A 230 kg robot arm stands on a welded steel column, and this part joins the column to the floor. Positions are from the arm's vertical turning axis, x to the rear.

- The column's two side walls, 20 mm thick, have their outer faces at y = ±125 and run from x = -140 to 205. A cross wall closes the front.
- A rib outside each wall, at x = 46, reaches y = ±170.
- Four M16 floor studs: x = -125 and 223, y = ±160. They may stand a few millimetres too far apart across.
- The floor pad is 500 × 400 mm.
- Five M6 posts of a cable box: (100, ±62), (170, ±62) and (100, 0).
- If the arm runs into its stops at full speed, the column tips with about 6 kN m for an instant.
- Hands touch the edges during fitting.
- 300 a year.

The tipping moment sets the thickness. Tipping fore or aft, two studs share 6000 / 0.348 = 17.2 kN, so each pulls 8.6 kN. The rear ones stand 39 mm from the column's corner. With about 80 mm of plate working, 12 mm gives 335 N m / 1920 mm³ = 175 MPa, under the 235 MPa of S235, which also welds well to the column. Over a corner one stud pulls half as much again, and the plate may bend slightly there.

The plate is 430 × 360 mm, which keeps it inside the pad and leaves 41 mm behind the rear studs. The stud openings are slots 18 mm wide, open to the sides, so studs set too far apart still fit.

Laser cutting makes outline and slots in one go without tooling. The five post holes are tapped M6 in the plate itself. Both rims have a 0.5 mm chamfer for the fitters' hands.

The part in CadQuery (millimetres):

```python
"""Foot plate."""

import cadquery as cq


def grid(xs, ys):
    return [(x, y) for x in xs for y in ys]


EDGE_BREAK = 0.5  # cut edges that a hand meets are chamfered on the mill or brushed round, and small pieces are tumbled
FOOT_T = 12
FOOT_HALF, ANCHOR_SLOTS_X, ANCHOR_SLOT_Y, ANCHOR_SLOT_W, SLOT_MOUTH_R = 180, (-125, 223), 160, 18, 2  # open slots for M16 floor anchors
FOOT_X0, FOOT_X1, FOOT_CORNER_R = -166, 264, 12
ANCHOR_SLOT_L = 2 * (FOOT_HALF - ANCHOR_SLOT_Y) + ANCHOR_SLOT_W  # centred on the plate's edge
JUNCTION_FEET = grid((100, 170), (-62, 62))
EARTH_SCREW = (100, 0)


plate = (
    cq.Workplane("XY")
    .moveTo((FOOT_X0 + FOOT_X1) / 2, 0)
    .rect(FOOT_X1 - FOOT_X0, 2 * FOOT_HALF)
    .extrude(FOOT_T)
    .pushPoints(grid(ANCHOR_SLOTS_X, (-FOOT_HALF, FOOT_HALF)))
    .slot2D(ANCHOR_SLOT_L, ANCHOR_SLOT_W, 90)
    .cutBlind(FOOT_T)
)

# slot mouths, then the plate's corners
plate = plate.edges("(|Z and (<Y or >Y)) exc (<X or >X)").fillet(SLOT_MOUTH_R)
plate = plate.edges("|Z and (<X or >X)").fillet(FOOT_CORNER_R)

plate = plate.faces("|Z").edges().chamfer(EDGE_BREAK)

holes = cq.Workplane("XY").pushPoints([*JUNCTION_FEET, EARTH_SCREW]).circle(3).extrude(FOOT_T)

result = plate.cut(holes)
```
